A battery machine's main fuse and isolator switch must stand upright under a hatch, facing forward, where a hand can reach them. This part holds them on a shelf.

Datum: the shelf's top, the line of its screws, and the units' common centre line, in mm.

- Shelf: 4 thick, with two M4 threads, looking ahead, at 43 to the left and 39 to the right. It ends 22 ahead of them.
- The units' mounting plane lies 41 ahead of the screws.
- Main fuse: two M4 screws, 43 to each side, 41 up. Isolator: two M4 screws, 38 to each side, 121 up. Both go in from the front.
- Turning the switch, a hand pushes or pulls with 100 N.
- A frame tube crosses 231 above the shelf.
- Damp air.
- Yearly need: 200.

A single L-shaped bracket serves: 4 mm mild steel, laser-cut, bent once on a 6 mm inside radius, then drilled and tapped in a jig and powder-coated. The sheet is thick enough to hold the units' M4 threads, so there are no nuts behind it.

It is 104 mm wide and 156 high, which takes it 35 mm past the isolator's screws. A pull of 100 N there bends the upright to about 12,000 / 277 = 43 MPa.

The foot is the weaker point. It reaches 8 mm behind its two screws. When a hand pushes, the bracket tips about that edge, and 12.1 Nm over 8 mm loads each M4 screw with some 760 N. That is about 86 MPa in the screw, which it stands. Pulling is easier on the screws, as the shelf's front edge is 22 mm away. The foot's holes are 4.5 mm.

The model, in build123d:

```python
"""Switch plate, drawn where it stands in the machine: ahead is -x, left is -y, up is z.

The datum lies at x -298 (line of the shelf's screws), y -125 (units' centre line), z 764 (shelf's top).
"""

from build123d import *

SIDES = (-1, 1)  # left, right
CLEAR = {3: 3.4, 4: 4.5, 5: 5.5, 6: 6.6, 8: 9, 10: 11}  # ISO 273 medium
TUBE = (30, 30, 2)
HOOP_X = (-320, 530)
SHELF_Z = 760
SHEET = 4
SHELF_TOP = SHELF_Z + SHEET
PANEL_X = HOOP_X[0] - TUBE[0] / 2 - SHEET
SWITCH_UNITS = {"Main fuse": ((70, 40, 36), [(-125, 805)]), "Isolator": ((60, 60, 44), [(-125, 885)])}
SWITCH_PLATE_Y, SWITCH_SCREWS = (-180, -76), [(-298, -168), (-298, -86)]
UP = (0, 0, 1)
BEHIND = (1, 0, 0)
BASE = (Align.CENTER, Align.CENTER, Align.MIN)


def facing(origin, z, x=None):
    """A place whose z points a given way."""
    z = Vector(z).normalized()
    x = Vector(x or ((0, 1, 0) if abs(z.X) > 0.95 else (1, 0, 0)))
    return Location(Plane(origin, x - z * x.dot(z), z))


def sideways(y, at=(0, 0)):
    """Stands a piece that is drawn in the side view (x, z); its thickness runs from y to the left."""
    return facing((at[0], y, at[1]), (0, -1, 0))


def endways(x):
    """Stands a piece that is drawn in the end view (y, z); its thickness runs from x to the rear."""
    return facing((x, 0, 0), BEHIND)


def spot(place, *at):
    return (place * Pos(*at or (0, 0, 0))).position


def way_of(place, way=UP):
    return spot(place, *way) - place.position


def outline(points):
    """A closed sketch. A third number rounds that corner, or chamfers it if it is negative."""
    with BuildSketch() as sketch:
        with BuildLine():
            Polyline(*[p[:2] for p in points], close=True)
        make_face()
        for x, y, size in (p for p in points if len(p) > 2):
            corner = sketch.vertices().sort_by_distance((x, y, 0))[0]
            (fillet if size > 0 else chamfer)(corner, abs(size))
    return sketch.sketch


def beside(points, distance, closed=False):
    """The corners of a line that runs at a distance to the left of the given one."""
    points = [Vector(p[:2]) for p in points]
    normals = [Vector(0, 0, 1).cross(b - a).normalized() for a, b in zip(points, points[1:] + points[:closed])]
    pairs = zip(normals[-1:] + normals, normals) if closed else zip(normals[:1] + normals, normals + normals[-1:])
    return [tuple(p + (a + b) * (distance / (1 + a.dot(b))))[:2] for p, (a, b) in zip(points, pairs)]


def folded(path, t, r):
    """The section of sheet t thick, bent along a middle line with inside radius r, or a corner's own third number."""
    radii, points = [p[2] if len(p) > 2 else r for p in path[1:-1]], [Vector(p[:2]) for p in path]
    turns = [(b - a).cross(c - b).Z for a, b, c in zip(points, points[1:], points[2:])]
    faces = []
    for s in SIDES:
        line = beside(path, s * t / 2)
        faces.append([line[0], *((*p, r if turn * s > 0 else r + t) for p, turn, r in zip(line[1:-1], turns, radii)), line[-1]])
    return outline(faces[0] + faces[1][::-1])


def prism(sketch, z0, z1, mode=Mode.ADD, place=Location()):
    extrude(place * Pos(0, 0, z0) * sketch, z1 - z0, dir=way_of(place), mode=mode)


def placed(places):
    return [p if isinstance(p, Location) else Pos(*p) for p in places]


def rounds(d, z0, z1, places=((0, 0),), mode=Mode.ADD):
    with Locations(*[p * Pos(0, 0, z0) for p in placed(places)]):
        Cylinder(d / 2, z1 - z0, align=BASE, mode=mode)


def holes(d, places=((0, 0),), z0=-20, z1=20):
    rounds(d, z0, z1, places, Mode.SUBTRACT)


def unit_ears(units):
    return [(a + s * (size[0] / 2 + 8), b) for size, places in units.values() for a, b in places for s in SIDES]


units = SWITCH_UNITS
span = SWITCH_PLATE_Y
top = unit_ears(SWITCH_UNITS)[-1][1] + 35
feet = SWITCH_SCREWS

(y0, y1), x = span, PANEL_X + SHEET / 2
with BuildPart() as part:
    prism(folded([(x, top), (x, SHELF_TOP + SHEET / 2), (feet[0][0] + 8, SHELF_TOP + SHEET / 2)], SHEET, 6), 0, y1 - y0, place=sideways(y1))
    holes(4, [endways(PANEL_X) * Pos(*at) for at in unit_ears(units)])
    holes(CLEAR[4], feet, SHELF_TOP, SHELF_TOP + SHEET)

result = part.part
```
